Above a robot's lifting nut, a fixed part must hold a foam bumper and carry the cover's roof. Datum: the nut bearing's top face on the shaft axis. The bearing's 72 mm flange has six 4.5 mm holes on a 64 mm circle, above M4 threads in its bracket. Inside it the nut turns, 43.5 mm across, with a 39 mm tail up to 12 mm. The shaft is 20 mm. The bumper, 35 mm outside and 22 mm inside, starts at height 22; a collar sweeping 40 mm follows it down with up to 1.8 kN. The roof's underside lies at 128 mm, within a 56 mm space, and is clamped by a ring with an M48 x 1.5 external thread 11 mm long. Make 300 a year.

Everything here is round and on one axis, so I turn it from 6061 bar. A 3 mm flange matches the bearing's and takes its six screws. The tube above is 53 mm outside, which clears the screw heads and the cover.

The lowest room is 47 mm wide and 16 mm high, so neither the turning nut nor its tail touches. A 6 mm web closes it, with a 22 mm hole for the shaft, and its top at 22 mm carries the bumper. Taken as a simple overhang, the web sees about 19 MPa at 1.8 kN.

Above it the bore is 42 mm, which leaves 1 mm round the sweeping collar. The top 16 mm is opened to M48 x 1.5, deep enough for the ring and the thread's run-out. That leaves a 2.5 mm wall outside the thread.

The flange holes are drilled in a jig.

The part in CadQuery (millimetres):

```python
"""Stop tube. Stands on the screw nut's bearing, clear of the nut. It carries the cover's turret, and the bumper, which the end collar follows down its bore."""

import math
import cadquery as cq

CLEAR = {3: 3.4, 4: 4.5, 5: 5.5, 6: 6.6, 8: 9.0, 10: 11.0}  # ISO 273 medium clearance holes
LEAD_IN = 0.5


def polar(r, angle):
    return r * math.cos(math.radians(angle)), r * math.sin(math.radians(angle))


def ring(pcd, count, start=0):
    return [polar(pcd / 2, start + 360 * k / count) for k in range(count)]


STROKE, OVERRUN, LIFTED = 150, 5, 147  # the stroke, the way beyond each end to a buffer, and how far up the shaft stands
SHAFT_Z1 = 739
NUT_FLANGE = 72
NUT_FLANGE_H = 6
NUT_BOLTS = ring(64, 6, 30)
COLLAR_T = 9
BUFFER_BORE, BUMPER_H = 22, 112
LIFT_RANGE = [-LIFTED - OVERRUN, STROKE - LIFTED + OVERRUN]
BUMPER_Z = SHAFT_Z1 - COLLAR_T + LIFT_RANGE[0] - BUMPER_H
BRACKET_Z = 438
TUBE_Z, TUBE_D, TUBE_ROOM, TUBE_FOOT, TUBE_WEB, TUBE_THREAD_H = BRACKET_Z + NUT_FLANGE_H, 53, 47, 3, 6, 16
COVER_T = 3
TURRET_Z = 575
TUBE_H = TURRET_Z - COVER_T - TUBE_Z
RING_BORE = 42
RING_THREAD = 48


def stop_tube_profile(thread=RING_THREAD):
    h, floor = TUBE_H, BUMPER_Z - TUBE_Z
    outside = [(NUT_FLANGE / 2, 0), (NUT_FLANGE / 2, TUBE_FOOT), (TUBE_D / 2, TUBE_FOOT), (TUBE_D / 2, h - LEAD_IN), (TUBE_D / 2 - LEAD_IN, h)]
    return outside, [(TUBE_ROOM / 2, 0), (TUBE_ROOM / 2, floor - TUBE_WEB), (BUFFER_BORE / 2, floor - TUBE_WEB), (BUFFER_BORE / 2, floor),
                     (RING_BORE / 2, floor), (RING_BORE / 2, h - TUBE_THREAD_H), (thread / 2, h - TUBE_THREAD_H), (thread / 2, h)]


outside, inside = stop_tube_profile()

result = (
    cq.Workplane("XZ")
    .polyline(outside + inside[::-1])
    .close()
    .revolve(360, (0, 0, 0), (0, 1, 0))
    .copyWorkplane(cq.Workplane("XY"))
    .pushPoints(NUT_BOLTS)
    .circle(CLEAR[4] / 2)
    .cutBlind(TUBE_FOOT)
)
```
